A screen housing is closed by a rear cover, and this piece gives each of the cover's screws something to bite. The housing's front frame is formed ABS with a 3 mm wall; from the inside of its face to the cover is 14 mm. Between the monitor's case and the frame's side wall there is 15 mm of room. A 2.9 × 13 mm tapping screw comes through the 3 mm cover. When somebody tugs at the frame's edge, 30 N may fall on one screw. Covers are taken off for repairs. With six screws in each of two housings, 1,200 pieces a year are needed.

The formed frame can't have screw bosses of its own, so I bond in blocks. ABS on ABS takes an acrylic adhesive well. Each is sawn from 10 × 20 mm bar to 14 mm, which needs no tool even at 1,200 a year.

The 10 mm width leaves play on both sides within the 15 mm of room, so the block can be set to the cover's hole before the glue hardens. The 20 mm length gives 200 mm² of bond, and 30 N loads it with only 0.15 MPa.

The pilot hole is 2.3 mm and runs right through, so it can be drilled from either end and the block can't be fitted upside down. The screw goes 10 mm into the block. Its point takes about 2.5 mm of that, so full thread holds over some 7.5 mm, with 3.5 mm of plastic beside it at the thinnest.

The model, in CadQuery:

```python
"""Bezel block."""

import cadquery as cq

WALL = 3
BEZEL_D = 20
BEZEL_BLOCK, BEZEL_PILOT = (10, 20, BEZEL_D - 2 * WALL), 2.3

result = (
    cq.Workplane("XY")
    .box(*BEZEL_BLOCK, centered=(True, True, False))
    .faces(">Z")
    .workplane()
    .hole(BEZEL_PILOT)
)
```
